Two leaning legs of a hitch frame come together below the top link and have to be tied there. Heights are from the cross tube's axis, widths from the frame's centre, depths from the tube's axis.

The legs are 8 mm plate, running from 31 mm ahead to 43 mm behind. Their undersides are 86 mm out at a height of 206 mm and rise inward at 38 degrees. Higher up, they turn into two upright ears with 53 mm between them. The top link's pin crosses the ears 310 mm up, and the link's end needs 45 mm clear all round it.

The link pushes rearward with 2,160 N, and up to 560 N sideways when it pulls off line. The tie is welded in and lives outdoors. One a frame, 1,500 a year.

The push comes from two directions, so a single flat panel would be weak in one of them. This web is an L folded from one 4 mm sheet of S235. An upright panel between the slopes resists sideways racking, and a shelf running forward between the ears resists the fore-and-aft push.

The panel is 50 mm high, from 206 to 256 mm, and its slanting edges follow the legs' undersides for welding. Above them the sheet narrows to 53 mm, so that the bend and the 64 mm shelf fit between the ears. The shelf's top lies 54 mm below the pin and clears the link's end.

It is laser cut, folded once at 4 mm inside radius and powder coated with the frame.

The part in CadQuery (millimetres):

```python
"""Apex web. x runs rearward from the panel's rear face, which stands 39 mm behind the cross tube's axis; z is the height above that axis."""

from math import cos, radians, tan
import cadquery as cq

SHEET, SHEET_R = 4, 4
PLATE = 8
FRAME_W, EAR_GAP = 502, 53
LEG_SLOPE = 38
KNEE_Z = 85
KNEE_Y = (FRAME_W - PLATE) / 2
WEB_TOP = 256
WEB_H = 50
WEB_SHELF = 64  # its shelf between the ears


def under_slope(y):
    """Height of a leg's underside at y."""
    return KNEE_Z + (KNEE_Y - y) * tan(radians(LEG_SLOPE)) - PLATE / 2 / cos(radians(LEG_SLOPE))


def web_outline(top):
    """The apex web seen from behind, with its neck carried up to top."""
    low, shoulder = WEB_TOP - WEB_H, WEB_TOP - SHEET - SHEET_R - 2
    wide = [KNEE_Y - (z - under_slope(KNEE_Y)) / tan(radians(LEG_SLOPE)) for z in (low, shoulder)]
    half = [(wide[0], low), (wide[1], shoulder), (EAR_GAP / 2, shoulder), (EAR_GAP / 2, top)]
    return cq.Workplane("YZ").polyline(half + [(-y, z) for y, z in reversed(half)]).close()


web = (
    cq.Workplane("XZ")
    .polyline([
        (-WEB_SHELF, WEB_TOP),
        (0, WEB_TOP),
        (0, WEB_TOP - WEB_H),
        (-SHEET, WEB_TOP - WEB_H),
        (-SHEET, WEB_TOP - SHEET),
        (-WEB_SHELF, WEB_TOP - SHEET),
    ])
    .close()
    .extrude(FRAME_W / 2, both=True)
    .edges(cq.selectors.NearestToPointSelector((-SHEET, 0, WEB_TOP - SHEET)))
    .fillet(SHEET_R)
    .edges(">X and >Z")
    .fillet(SHEET_R + SHEET)
    .intersect(web_outline(WEB_TOP).extrude(-WEB_SHELF))
)

result = web
```
